Four thin leads, the thickest 2.2, leave a tilting camera unit and run on in a loose loop. Something must hold them at the camera's end, so that each tilt bends the loop and not the solder joints.

Measure from the tilt axis: x left, u backward, w up. The guide hangs under a 2 mm plate whose underside is at w 12 and whose rear edge is at u 21 and ends at x 10.5 on the left. One M3 screw at (−1, 14) goes up into the camera. The camera's lid overhangs the edge from w 14 up. A servo ends at u 10, and its mount reaches left to x −5, with screw ends to x −4.5 below w 7.

The leads meet near (13, 12), the servo's from below and the others from above. In their 5.2 sleeve they must pass through (6, 18, 5), heading backward and 45° to the right. Their plugs are already on. A 2.5 × 1 cable tie may be used.

The unit tilts up to 75°, with a deck 28 below the axis. 100 a year, in damp air.

A skewed tube under a flat pad, with a slit and a tie slot, would need several set-ups to mill. At 100 a year it is printed in PA12.

The collar has a 5.2 bore, a 1.5 wall and a length of 6.5. Plugs can't pass it, so a 2.6 slit along its underside takes the leads sideways, the 2.2 one included. The cable tie then draws the collar shut on the sleeve. The outlet widens by 0.5 all round in a smooth curve, so the loop doesn't bend over an edge.

The tie passes between collar and pad through a 3.1 slot. That leaves two posts, 0.95 and 2.45 thick, with the stronger one at the loop's end.

One screw alone would let the 2 mm pad turn. A lip behind the plate's rear edge stops that; it ends at w 13.7, 0.3 below the lid.

The part in FreeCAD (millimetres):

```python
"""Lead guide. A slit collar with a bell mouth, which the cable tie draws shut on the sleeved leads; one screw holds its pad under the plate, and a lip behind the plate's edge keeps it from turning. The origin lies on the tilt axis; y is u and z is w."""

import math

import FreeCAD as App
import Part
from FreeCAD import Vector

PRINTED = {2: 2.6, 3: 3.6}  # the coarse series, for sintered nylon
LEAD_IN = 0.4
SHEET = 2
BRACKET_W = 54
PLATE_W = 12
PLATE_REAR = 21
FORK_X = -10
CORNER_X = 10.5
GUIDE_AT, GUIDE_YAW, GUIDE_SCREW, GUIDE_PLAY = (6, 18, 5), 45, (-1, 14), 0.3  # the collar aims the leads backward and to the right
GUIDE_T, GUIDE_WEB, COLLAR_WALL, COLLAR_FRONT, COLLAR_REAR, COLLAR_FLARE, COLLAR_SLIT = 2, 3, 1.5, -2.5, 4, 0.5, 2.6
SLEEVE_D = 5.2
STRAP_W = 2.5
STRAP_T = 1
SERVO_REAR = 10
CAM_BOTTOM = PLATE_W + SHEET
LID_T = 2
GUIDE = App.Placement(Vector(*GUIDE_AT), App.Rotation(Vector(0, 0, 1), GUIDE_YAW))  # on the collar's axis; its y runs along the leads
FORK_ROOT = FORK_X + 2 * SHEET + 1  # how far left the servo's mount reaches
COLLAR_R = SLEEVE_D / 2 + COLLAR_WALL


def on_guide(shape):
    """The shape, moved from the origin to the collar's axis."""
    return shape.transformed(GUIDE.toMatrix())


bore, front, inner, lip = SLEEVE_D / 2, SERVO_REAR + GUIDE_PLAY, FORK_ROOT + GUIDE_PLAY, PLATE_REAR + GUIDE_PLAY

# pad and lip
side = [(front, PLATE_W), (front, PLATE_W - GUIDE_T), (PLATE_REAR + LID_T, PLATE_W - GUIDE_T), (PLATE_REAR + LID_T, CAM_BOTTOM - GUIDE_PLAY),
        (lip, CAM_BOTTOM - GUIDE_PLAY), (lip, PLATE_W)]
outline = Part.makePolygon([Vector(inner, y, z) for y, z in side + side[:1]])
guide = Part.Face(outline).extrude(Vector(CORNER_X - inner, 0, 0))
corner = Vector((inner + CORNER_X) / 2, PLATE_REAR + LID_T, PLATE_W - GUIDE_T)
guide = guide.makeFillet(GUIDE_T, [e for e in guide.Edges if e.CenterOfMass.distanceToPoint(corner) < 0.01])
guide = guide.cut(on_guide(Part.makeBox(BRACKET_W, BRACKET_W, BRACKET_W, Vector(-BRACKET_W / 2, COLLAR_FRONT - BRACKET_W, -BRACKET_W / 2))))

# web, from within the collar's wall up into the pad
web_low = COLLAR_R - COLLAR_WALL / 2
web_high = PLATE_W - GUIDE_AT[2] - GUIDE_T / 2
web = Part.makeBox(GUIDE_WEB, COLLAR_REAR - COLLAR_FRONT, web_high - web_low, Vector(-GUIDE_WEB / 2, COLLAR_FRONT, web_low))
guide = guide.fuse(on_guide(web))

# room for the cable tie
strap = Part.makeCylinder(COLLAR_R + STRAP_T + GUIDE_PLAY, STRAP_W + 2 * GUIDE_PLAY, Vector(0, -STRAP_W / 2 - GUIDE_PLAY, 0), Vector(0, 1, 0))
guide = guide.cut(on_guide(strap))

# collar, with a lead-in at the front and a bell mouth at the rear
flare_r = (COLLAR_REAR ** 2 + COLLAR_FLARE ** 2) / (2 * COLLAR_FLARE)
half = math.asin(COLLAR_REAR / flare_r) / 2
profile = [(bore, 0), (bore, COLLAR_FRONT + LEAD_IN), (bore + LEAD_IN, COLLAR_FRONT), (COLLAR_R, COLLAR_FRONT),
           (COLLAR_R, COLLAR_REAR), (bore + COLLAR_FLARE, COLLAR_REAR)]
points = [Vector(0, y, -r) for r, y in profile]
middle = Vector(0, flare_r * math.sin(half), -bore - flare_r * (1 - math.cos(half)))
bell = Part.Arc(points[-1], middle, points[0]).toShape()
collar = Part.Face(Part.Wire(Part.makePolygon(points).Edges + [bell])).revolve(Vector(0, 0, 0), Vector(0, 1, 0), 360)
guide = guide.fuse(on_guide(collar))

slit = Part.makeBox(COLLAR_SLIT, 3 * COLLAR_REAR, 2 * COLLAR_R, Vector(-COLLAR_SLIT / 2, -1.5 * COLLAR_REAR, -2 * COLLAR_R))
guide = guide.cut(on_guide(slit))
guide = guide.cut(Part.makeCylinder(PRINTED[3] / 2, GUIDE_T, Vector(*GUIDE_SCREW, PLATE_W - GUIDE_T)))

result = guide.removeSplitter()
Part.show(result)
```
